- A hoist's lever rocks about its brake cover. This ring is the pivot on the body side and keeps the lever from lifting off.
- Heights are from the cover's outer face.
- Cover: 2.5 mm steel sheet with a 69 mm hole. Some 6 mm are free beneath it.
- Lever shell: 2.5 mm sheet with a 71 mm hole. It turns on the ring and needs about 0.3 mm of play above and below.
- Through the middle passes a gear's 65 mm body, which turns. Its 74 mm teeth come down to 5.3 mm when the brake is worn.
- Side load from the lever: about 1.7 kN, or 2.6 kN in the proof test.
- The ring never has to come off the cover.
- 6,000 a year, outdoors.

Between a 65 mm rotating gear and a 69 mm hole there is no room for screws, so the ring holds itself. Its neck, 68.9 mm, passes through the cover, and a thin lip is rolled over to 72 mm behind the sheet. That needs a soft steel, and S235 rolls cold without cracking.

The load allows it: 2,600 N on 70.6 × 2.5 mm is only 15 MPa.

Above the cover comes a 70.6 mm journal, 3.1 mm high. This gives the 2.5 mm shell 0.6 mm of end play and 0.4 mm on the diameter. A 76 mm flange, 2 mm thick, keeps the shell on. The ring then ends at 5.1 mm, just under the gear teeth at their lowest.

The bore is 66 mm, which leaves 0.5 mm all round the gear and 1.45 mm of wall in the neck. Such thin concentric steps are turned, then zinc-plated before the lip is rolled.

The model, in OpenSCAD:

```openscad
// Swivel ring.

$fn = 180;

PLAY = 0.3;
COVER_T = 2.5;
LEVER_T = 2.5;
RING_BORE = 66;
RING_NECK = 69;
RING_D = 71;
RING_FLANGE = 76;

// A round body about z from corners [r, z].
module turned(profile) {
    rotate_extrude()
        polygon(profile);
}

RING_SEAT = LEVER_T + 2 * PLAY;
RING = [
    [RING_NECK / 2 - 0.05, -COVER_T],
    [RING_NECK / 2 - 0.05, 0],
    [RING_D / 2 - 0.2, 0],
    [RING_D / 2 - 0.2, RING_SEAT],
    [RING_FLANGE / 2, RING_SEAT],
    [RING_FLANGE / 2, RING_SEAT + 2]
];
// rolled over inside the brake cover
RING_LIP = [
    [RING_NECK / 2 + 1.5, -COVER_T - 1.2],
    [RING_NECK / 2 + 1.5, -COVER_T]
];
profile = concat(RING_LIP, RING);

turned(concat(
    [[RING_BORE / 2, profile[0][1]]],
    profile,
    [[RING_BORE / 2, profile[len(profile) - 1][1]]]
));
```
